A cleaning robot carries its 5 kg battery in a metal tray inside a sealed box. Something must lie between the two, so that the pack neither rattles nor rests on the screws that hold the tray.

- Tray floor: flat over 200 x 120 mm; its centre is the datum.
- Two screw heads stand on that floor at x = ±40, y = -45 mm. Each is 9.5 mm in diameter and 2.75 mm high.
- The pack has a flat base of 200 x 120 mm and is strapped down.
- Height available under the pack: 10 mm.
- The robot drives over panel joints and clamps, so the load shakes.
- The part must stay in place when the pack is lifted out.
- 200 a year.

The pack has to sit softly and clear of two screw heads. A sheet of foam does both, cut flat in one stroke and glued to the tray.

It measures 196 x 116 mm, 2 mm inside the flat floor on every side, so it doesn't ride up the tray's bends. The corners are rounded to 5 mm. The pressure is low: 49 N over about 22,400 mm² is 2.2 kPa at rest. With a strap pulled to 50 N on each side and a jolt of 3 g, it is 247 N, or 11 kPa.

At 5 mm thick, the foam keeps the pack 2.25 mm above the screw heads before it gives. A soft open-cell foam could give that much, so the pad must be closed-cell polyethylene foam of about 45 kg/m³. That takes over 30 kPa to squeeze by a quarter, and even then 1 mm would be left above the heads. Two 14 mm holes let the heads through with 2.25 mm to spare all round, which covers a pad that is glued down slightly off its place. They leave 6 mm of foam to the nearer long edge.

CAD program (FreeCAD, mm):

```python
"""Battery pad."""

import FreeCAD as App
import Part
from FreeCAD import Vector

HATCH_Y = 150
MEMBER_Y = 105
MEMBER_XS = (-112, -40, 40, 112)
BATTERY_W = 200
BATTERY_L = 120
BATTERY_Y = HATCH_Y
PAD_T = 5
PAD, PAD_HOLE, PAD_HOLES = (BATTERY_W - 4, BATTERY_L - 4, 5), 14, [(x, MEMBER_Y - BATTERY_Y) for x in MEMBER_XS[1:3]]

width, length, radius = PAD
pad = Part.makeBox(width, length, PAD_T, Vector(-width / 2, -length / 2, 0))
corners = [e for e in pad.Edges if e.BoundBox.ZLength > PAD_T / 2]
pad = pad.makeFillet(radius, corners)

holes = [Part.makeCylinder(PAD_HOLE / 2, PAD_T + 2, Vector(x, y, -1)) for x, y in PAD_HOLES]
pad = pad.cut(holes)

result = pad
Part.show(result)
```
